Design the shaft of a direct-drive propeller motor. Heights are in mm from the motor's mounting face.

- Two bearings, 5 mm bore, at 2.5 to 7.5 and 13.5 to 18.5; their inner rings are 6.9 across.
- The aluminium rotor bell, bored 5.00 with a 0.3 lead-in at its lower end, is pressed on between 21 and 24.5 and must not slip at 0.4 N m.
- Above it sit a propeller hub 8 thick with a 5.15 bore, and an M5 locknut 7.1 high.
- At the lower end, an M3 screw and a washer squeeze a 1 mm O-ring to 0.85 against the lower bearing.
- Thrust of 26 N acts toward either end, since some motors hang upside down.
- Up to 18,000 rpm; propellers strike things.
- 1,200 a year.

Bearings and bell both need close diameters, and a propeller strike must not bend the shaft easily. It is turned from 420 stainless steel, hardened, and ground on journal and bell seat. The torque is mild, even if all of it went through the thread's 4 mm core: 16 x 400 / (π x 4³) = 32 MPa.

A 6.8 mm collar from 18.5 to 21 does two jobs. It rests on the upper bearing's inner ring, without overhanging it, and the bell is pressed down against its other side. Thrust toward the foot goes through this collar; thrust the other way goes to the end screw.

The inside corners on both sides of the collar have a radius of 0.1 mm. A grinding wheel can't leave them sharp, and a sharp corner is where a crack would start when a propeller strikes. The radius stays within the bearing's own corner, at least 0.15 mm, and the bell's 0.3 lead-in, so that both seat flat.

The bell's seat is 5.03 mm, for the press fit. The lower end stops at 1.65, which leaves the O-ring its 0.85 mm. It is tapped M3, 7 mm deep, inside a 1 mm wall. The top reaches 40.5, just past the locknut, at the 5 mm that an M5 thread needs.

The model, in FreeCAD:

```python
"""Shaft."""

import math

import FreeCAD as App
import Part
from FreeCAD import Vector

TAP_DEPTH, TAP_DRILL_DEPTH = 7, 9.5  # blind M3 holes
EDGE = 0.3  # broken edges and lead-ins
TUBE_H = 18.5
LOW_BEARING_Z = 2.5
WEB_Z = 21
BELL_TOP = 24.5
SHAFT_D = 5
SHAFT_PRESS = 0.03
COLLAR_D = 6.8
CORNER_R = 0.1  # ground inside corners at the collar; the bearing's own corner is at least 0.15
SHAFT_TOP = 40.5
ORING_GAP = 0.85
SHAFT_FOOT = LOW_BEARING_Z - ORING_GAP
FLIP = App.Rotation(Vector(1, 0, 0), 180)


def rounded(corners):
    """A polygon in the XZ plane from corners (x, z, radius)."""
    points = [Vector(x, 0, z) for x, z, radius in corners]
    starts, ends, arcs = [], [], []
    for i, point in enumerate(points):
        radius = corners[i][2]
        if not radius:
            starts.append(point)
            ends.append(point)
            arcs.append(None)
            continue
        back = (points[i - 1] - point).normalize()
        ahead = (points[(i + 1) % len(points)] - point).normalize()
        half = back.getAngle(ahead) / 2
        inward = (back + ahead).normalize()
        start = point + back * (radius / math.tan(half))
        end = point + ahead * (radius / math.tan(half))
        middle = point + inward * (radius / math.sin(half) - radius)
        starts.append(start)
        ends.append(end)
        arcs.append(Part.Arc(start, middle, end).toShape())

    edges = []
    for i, arc in enumerate(arcs):
        if arc:
            edges.append(arc)
        edges.append(Part.LineSegment(ends[i], starts[(i + 1) % len(starts)]).toShape())
    return Part.Face(Part.Wire(edges))


def section(points):
    """Half the section of a turned piece, from corners (radius, z)."""
    return rounded([(r, z, 0) for r, z in points])


def tapped(d=3, pitch=0.5, depth=TAP_DEPTH, drilled=TAP_DRILL_DEPTH):
    """The room of a blind tapped hole that runs down from z = 0."""
    core = (d - pitch) / 2
    profile = section([(0, 0), (d / 2, 0), (d / 2, -depth), (core, -depth), (core, -drilled + 0.6 * core), (0, -drilled)])
    return profile.revolve(Vector(0, 0, 0), Vector(0, 0, 1), 360)


r, seat, collar = SHAFT_D / 2, (SHAFT_D + SHAFT_PRESS) / 2, COLLAR_D / 2
profile = rounded([(0, SHAFT_FOOT, 0), (r - EDGE, SHAFT_FOOT, 0), (r, SHAFT_FOOT + EDGE, 0), (r, TUBE_H, CORNER_R), (collar, TUBE_H, 0),
                   (collar, WEB_Z, 0), (seat, WEB_Z, CORNER_R), (seat, BELL_TOP - EDGE, 0), (r, BELL_TOP, 0), (r, SHAFT_TOP - 0.6, 0),
                   (r - 0.6, SHAFT_TOP, 0), (0, SHAFT_TOP, 0)])
shaft = profile.revolve(Vector(0, 0, 0), Vector(0, 0, 1), 360)

hole = tapped()
hole.Placement = App.Placement(Vector(0, 0, SHAFT_FOOT), FLIP)
shaft = shaft.cut(hole)

result = shaft
Part.show(result)
```
